Four of these carry the main shaft of a circuit breaker, one in each partition of a welded sheet frame. Distances run along the shaft from the partition's mid-plane.

- Partition: 4 mm steel with a 50.2 mm hole.
- Bearing: a drawn-cup needle bearing, 42 mm outside and 12 mm long, from 5.5 mm on the thrust side to 6.5 mm on the other. It needs a press fit of about 0.02 mm.
- Thrust: at two of the four, a shim ring of 45 mm outside diameter turns with the shaft, its face 6 mm from the mid-plane. The shaft needs 0.2 mm of end float there.
- Alignment: all four bearings must lie in line, though welding moves the partitions.
- Load: an outer pole pushes with 2.9 kN, 163 mm from the inner bearing, and the outer one stands at 132 mm: 2.9 x 163 / 132 = 3.6 kN.
- 3,200 a year.

A 4 mm partition would hold only a third of the 12 mm bearing, so each one gets a boss, 12.6 mm long, that supports the whole cup. It is turned from S235 tube, which welds well, and is coated with the frame.

Welding would spoil a finished seat. The boss is therefore welded in first, and a boring bar then cuts all four seats in line, to 41.98 mm for the press fit. A boss that came with this finished bore would leave the bar nothing to cut, so it is turned with a 40 mm bore, for about 1 mm a side. The bar takes the chamfers of that bore away too, and the 0.5 mm chamfers at the mouths of the seat are cut after boring.

- **Spigot:** 50 mm in diameter, so it drops into the partition's hole. That leaves a 4 mm wall round the bearing.
- **Shoulder:** 55 mm in diameter. It lies against the partition and sets the depth.
- **Thrust face:** the spigot ends 5.8 mm from the mid-plane, 0.2 mm short of the shim, which is the end float. All four are alike, though only two use this face.

The seat is lightly loaded: 3.6 kN / (42 x 12 mm²) = 7 MPa.

CAD program (build123d, mm):

```python
"""Main bearing boss."""

import math
from build123d import *

def arm(centre, length, angle):
    return centre[0] + length * math.cos(math.radians(angle)), centre[1] + length * math.sin(math.radians(angle))


def heading(start, end):
    return math.degrees(math.atan2(end[1] - start[1], end[0] - start[0])) % 360


BORING_STOCK = 1  # a side; the seats are bored in line to 41.98 once the bosses are welded in
LEAD = 0.5  # chamfer on the ends of shafts and the mouths of bores
PLATE = 4
BAY_SHIM = 1
BOSS_HALF = 6.8


def corner(before, here, after):
    """Start, middle and end of the arc that rounds a corner (u, v, radius)."""
    a, b, c = (Vector(*p[:2]) for p in (before, here, after))
    back, on = (a - b).normalized(), (c - b).normalized()
    half = math.radians(back.get_angle(on)) / 2
    reach = here[2] / math.tan(half)
    return [b + back * reach, b + (back + on).normalized() * (here[2] / math.sin(half) - here[2]), b + on * reach]


def outline(*points):
    """A closed outline; a third number rounds that corner."""
    corners = [corner(points[k - 1], p, points[(k + 1) % len(points)]) if len(p) > 2 and p[2] else [Vector(*p[:2])] for k, p in enumerate(points)]
    with BuildSketch() as sketch:
        with BuildLine():
            for here, following in zip(corners, corners[1:] + corners[:1]):
                if len(here) == 3:
                    ThreePointArc(*here)
                if (following[0] - here[-1]).length > 1e-6:
                    Line(here[-1], following[0])
        make_face()
    return sketch.sketch


def chamfered(points, size, *corners):
    """The points of an outline, with the corners at those places in the list cut off."""
    cut_off, result = {k % len(points) for k in corners}, []
    for k, p in enumerate(points):
        result += [arm(p, size, heading(p, other)) for other in (points[k - 1], points[(k + 1) % len(points)])] if k in cut_off else [p]
    return result


LATHE_PLANES = {"X": (Plane.YX, Axis.X), "Y": (Plane.XY, Axis.Y), "Z": (Plane.XZ, Axis.Z)}


def spin(axis, sketch, mode=Mode.ADD, centre=(0, 0, 0)):
    """Revolves a section drawn in (radius, level)."""
    plane, line = LATHE_PLANES[axis]
    revolve(Pos(centre) * (plane * sketch), Axis(centre, line.direction), mode=mode)


def stepped(axis, start, *steps, bore=0, lead=0):
    """From the level start, each step is (diameter, level at which it ends); lead chamfers both ends."""
    points, level = [(bore / 2, start)], start
    for d, end in steps:
        points += [(d / 2, level), (d / 2, end)]
        level = end
    points.append((bore / 2, level))
    spin(axis, outline(*chamfered(points, lead, *([1, -2] if lead else []), *([0, -1] if lead and bore else []))))


def turned(axis, start, *steps, bore=0):
    stepped(axis, start, *steps, bore=bore, lead=LEAD)


bore = 42 - 2 * BORING_STOCK
seat = 50
face = BAY_SHIM - BOSS_HALF

with BuildPart() as housing:
    turned("Z", face, (seat, PLATE / 2), (seat + 5, BOSS_HALF), bore=bore)

result = housing.part
```
